Roof of a mower's cutter housing, and the base for its engine. The origin is the blade spindle's axis; x is forward.

- Blades sweep a radius of 450 mm. The tracks' inner edges are 470 mm to either side.
- Spindle housing: 68 mm body through the roof, four M8 bolts on a 92 mm circle.
- Engine stand: four M10 weld nuts with 12.4 mm collars at x −458 and −73, y ±198.
- Guide posts: M10 bolts from below at x −144, y ±320. Each post brings up to 280 N m, spread by welded braces.
- The engine's shaft bolt, at x −188, must come out downward. A 40 mm rubber plug closes its hole against stones.
- A 3 mm side wall, cross ribs at x −422 and 97, and lengthwise ribs at y ±55 and ±338 are welded underneath.
- Lifting lugs stand on top above the cross ribs, at y ±352 and ±418.
- The rear is closed to 76 mm below the roof.

300 a year; wet grass, thrown stones.

Ribs and braces carry the bending, so the roof can be 3 mm S235 sheet. It is laser-cut, which places every hole in one setting, and folded once.

The width is 924 mm. That leaves 8 mm to each track, and inside the 3 mm wall 9 mm to the blades. The front is a half circle of 462 mm radius, centred 30 mm ahead of the spindle, so the front wall stands further from the blade tips than the sides do.

At x −512 the sheet folds down 76 mm. This closes the rear without a weld along the roof, and stiffens the edge nearest the engine. Only the two upright corners, at the ends of the side wall, are welded.

A 68.4 mm hole centres the spindle housing. The 12.5 mm holes locate the weld nuts by their collars, and a 40 mm hole lets the engine's shaft bolt out. Exposed outer edges are broken by 0.3 mm. Edges on the inner skin stay square for welding the wall.

The part in FreeCAD (millimetres):

```python
"""Deck top. The edges of its inner skin, where the wall is welded on, stay square."""

import FreeCAD as App
import Part
from FreeCAD import Vector
from math import pi, sqrt

SIDES = (-1, 1)  # right, left; x points forward from the crankshaft
EDGE_BREAK, OPEN_HOLE = 0.3, 25  # brushed onto the cut edges of sheet pieces that are too large to tumble; screws and fittings cover the smaller round holes
CLEAR = {3: 3.4, 4: 4.5, 6: 6.6, 8: 9, 10: 11, 12: 13}  # clearance holes
COLUMN_X = 44
COLUMN_Y = 320
CUT = 160
DECK_X, DECK_R, DECK_T, DECK_TOP = 188, 462, 3, CUT + 68
DECK_REAR, NOSE_X = -324, DECK_X + 30  # the round front stands off from the blades, further than the rubber curtain hung on its wall can fold inward
DECK_FOOT = CUT - 8
PLUG_HOLE = 40  # the engine's shaft bolt comes out through it; a rubber plug closes it
SPINDLE_BODY = 68
SPINDLE_BOLTS = 92
STAND_BOLT_X, STAND_BOLT_Y = (-270, 115), 198
STAND_BOLTS = [(x, s * STAND_BOLT_Y) for x in STAND_BOLT_X for s in SIDES]
WELD_NUT_HOLE = 12.5
MARGIN = 10  # the folded sheet and its outline run past each other by this much


def folded_sheet():
    """The sheet with its rear edge folded down, wider and longer than the deck."""
    y = -DECK_R - MARGIN
    front = NOSE_X + DECK_R + MARGIN
    bend_x, bend_z = DECK_REAR + 2 * DECK_T, DECK_TOP - 2 * DECK_T
    inner, outer = DECK_T, 2 * DECK_T  # bend radii

    def bend(radius):
        return Part.Arc(
            Vector(bend_x, y, bend_z + radius),
            Vector(bend_x - radius / sqrt(2), y, bend_z + radius / sqrt(2)),
            Vector(bend_x - radius, y, bend_z),
        ).toShape()

    section = Part.Wire([
        Part.makeLine(Vector(front, y, DECK_TOP), Vector(bend_x, y, DECK_TOP)),
        bend(outer),
        Part.makeLine(Vector(DECK_REAR, y, bend_z), Vector(DECK_REAR, y, DECK_FOOT)),
        Part.makeLine(Vector(DECK_REAR, y, DECK_FOOT), Vector(DECK_REAR + DECK_T, y, DECK_FOOT)),
        Part.makeLine(Vector(DECK_REAR + DECK_T, y, DECK_FOOT), Vector(DECK_REAR + DECK_T, y, bend_z)),
        bend(inner),
        Part.makeLine(Vector(bend_x, y, DECK_TOP - DECK_T), Vector(front, y, DECK_TOP - DECK_T)),
        Part.makeLine(Vector(front, y, DECK_TOP - DECK_T), Vector(front, y, DECK_TOP)),
    ])
    return Part.Face(section).extrude(Vector(0, -2 * y, 0))


def holes(places, diameter):
    """Round cutters through the top at those places."""
    return [Part.makeCylinder(diameter / 2, DECK_TOP, Vector(x, y, DECK_FOOT)) for x, y in places]


def square_of(circle, x=0, y=0):
    """Four places on a bolt circle, at 45 degrees."""
    return [(x + i * circle / sqrt(8), y + j * circle / sqrt(8)) for i in SIDES for j in SIDES]


def deck_top_blank():
    z, rear = DECK_FOOT - MARGIN, DECK_REAR - MARGIN
    outline = Part.Wire([
        Part.makeLine(Vector(rear, -DECK_R, z), Vector(NOSE_X, -DECK_R, z)),
        Part.Arc(Vector(NOSE_X, -DECK_R, z), Vector(NOSE_X + DECK_R, 0, z), Vector(NOSE_X, DECK_R, z)).toShape(),
        Part.makeLine(Vector(NOSE_X, DECK_R, z), Vector(rear, DECK_R, z)),
        Part.makeLine(Vector(rear, DECK_R, z), Vector(rear, -DECK_R, z)),
    ])
    top = folded_sheet().common(Part.Face(outline).extrude(Vector(0, 0, DECK_TOP)))
    cutters = holes([(DECK_X, 0)], SPINDLE_BODY + 0.4) + holes(square_of(SPINDLE_BOLTS, DECK_X), CLEAR[8])
    cutters += holes([(0, 0)], PLUG_HOLE)
    cutters += holes(STAND_BOLTS, WELD_NUT_HOLE) + holes([(COLUMN_X, s * COLUMN_Y) for s in SIDES], CLEAR[10])
    return top.cut(cutters).removeSplitter().Solids[0]


def outer(p):
    return p.z > DECK_TOP - 0.01 or p.z < DECK_FOOT + 0.01 or p.x < DECK_REAR + 0.01


def is_cut_edge(edge):
    """The rims of the sheet's outline and open holes, on the outer skin and along the foot."""
    if not all(outer(v.Point) for v in edge.Vertexes):
        return False
    covered = len(edge.Vertexes) == 1 and edge.Length < pi * OPEN_HOLE - 0.01
    across_thickness = abs(edge.Length - DECK_T) < 0.01
    # the bend meets the flats smoothly along two lines over the full width
    bend_line = abs(edge.Length - 2 * DECK_R) < 0.01 and edge.CenterOfMass.z > DECK_FOOT + 0.01
    return not (covered or across_thickness or bend_line)


top = deck_top_blank()
result = top.makeChamfer(EDGE_BREAK, [edge for edge in top.Edges if is_cut_edge(edge)])
Part.show(result)
```
